Holds the nose of a motor's seal housing in the chassis wall of a pool robot, so that the gear outside stays in mesh.

- Datum: the wall's outer face, on the motor's axis.
- Wall: 2.8 mm thick, with a 30 mm hole. A slot 23 mm wide runs from the hole up to the wall's open top edge.
- Nose: 22.2 mm across, ends 0.5 mm outside the datum. It is lowered down the slot with the whole motor unit, so this part can only go on afterwards, from outside.
- A wheel turns 3 mm outside the datum.
- The wheel's fixed stub stands on the same wall, 36 mm from the motor's axis. It is 24 mm across, with a collar at its foot 37 mm across and 1.3 mm high.
- Gear load: up to 110 N sideways, centred 11 mm outside.
- It must not work loose, and must come out again for service with a hand tool.
- Wet, sandy. 60,000 a year.

The nose leaves an annular gap in the hole, and a ring fills it: 30 mm outside, 22.2 mm inside, 4.7 mm deep. The slot is narrower than the hole, so the hole still wraps about 260 degrees of the ring and the ring can't ride up under the gear load.

There is no room for screws beside the wheel, so it locks like a bayonet. A lug 8 mm wide sticks out 3 mm at the inner end. It goes in through the slot, and half a turn brings it behind solid wall. The wall then sits between the lug and a 34 mm flange. Two flats, 32 mm apart, wouldn't let a spanner make the half turn: when a flat faces the wheel's stub, only 36 - 12 - 16 = 8 mm is left for a jaw, and that of a common 32 mm spanner is over 15 mm wide. So the flange is round, and has two holes for a spanner with 3 mm pins, 3.2 mm across and opposite each other on a 27 mm circle. A tubular pin spanner, 36 mm outside, goes over the motor's shaft and clears the stub by 36 - 12 - 18 = 6 mm. The holes are 1.5 mm deep, because at 2 mm they would all but part the flange's rim from the ring under it. The flange is 2 mm thick, which leaves 1 mm to the wheel.

I mould it in ABS. The outside is about 0.09 mm tight under the flange, so friction keeps it from turning back. One slide forms the gap between flange and lug.

The part in FreeCAD (millimetres):

```python
"""Motor ring. Centres a seal carrier's nose in the chassis's wall, which so takes the pinion's tooth load beside the ring gear; z = 0 on the wall's outer face."""

import math
import FreeCAD as App
import Part
from FreeCAD import Vector

CARRIER_NOSE_D = 22.2
MOTOR_RING_D = 30
RING_FLANGE, RING_LUG, RING_LUG_Z = (34, 2), (6, 8), (-4.7, -3.2)  # flange and lug of the motor ring take the chassis's wall between them
RING_HOLES = (3.2, 27, 1.5)  # for a spanner with 3 mm pins: width, circle and depth
DRAFT = math.tan(math.radians(1))


def oblong(length, width, radius, at, z):
    """A wire round a rectangle with rounded corners, at height z."""
    arcs = []
    for k, (i, j) in enumerate(((-1, -1), (1, -1), (1, 1), (-1, 1))):
        centre = Vector(at[0] + i * (length / 2 - radius), at[1] + j * (width / 2 - radius), z)
        angles = [math.radians(180 + 90 * k + turn) for turn in (0, 45, 90)]
        arcs.append([centre + Vector(radius * math.cos(a), radius * math.sin(a), 0) for a in angles])
    edges = []
    for k, arc in enumerate(arcs):
        edges.append(Part.LineSegment(arcs[k - 1][2], arc[0]).toShape())
        edges.append(Part.Arc(*arc).toShape())
    return Part.Wire(edges)


def half_section(profile):
    """A profile (r, z), to be revolved about z."""
    points = [Vector(r, 0, z) for r, z in profile]
    return Part.Face(Part.makePolygon(points + points[:1]))


outer, bore = MOTOR_RING_D / 2, CARRIER_NOSE_D / 2 + 0.03
(flange_d, flange_t), (foot, back) = RING_FLANGE, RING_LUG_Z
hole_d, hole_circle, hole_depth = RING_HOLES

flange = [(flange_d / 2, 0), (flange_d / 2 - 0.03, flange_t)]
collar = half_section([
    (bore + 0.5, foot), (outer - 0.6, foot), (outer + 0.01, back), (outer + 0.045, 0), *flange,
    (bore - 0.02, flange_t), (bore + 0.05, foot + 0.6),
]).revolve(Vector(0, 0, 0), Vector(0, 0, 1), 360)

# its lug goes in through the wall's open slot, and half a turn brings it behind solid wall
length, width = RING_LUG
inset = (back - foot) * DRAFT
lug = Part.makeLoft([
    oblong(length - 2 * inset, width - 2 * inset, 1 - inset, (outer, 0), foot),
    oblong(length, width, 1, (outer, 0), back),
], True, True)
collar = collar.fuse(lug).removeSplitter()

# the pin spanner's holes, which end short of the flange's root
depth = hole_depth + 1
holes = [
    Part.makeCone(hole_d / 2, hole_d / 2 + depth * DRAFT, depth, Vector(0, y, flange_t - hole_depth))
    for y in (-hole_circle / 2, hole_circle / 2)
]
collar = collar.cut(holes)

result = collar
Part.show(result)
```
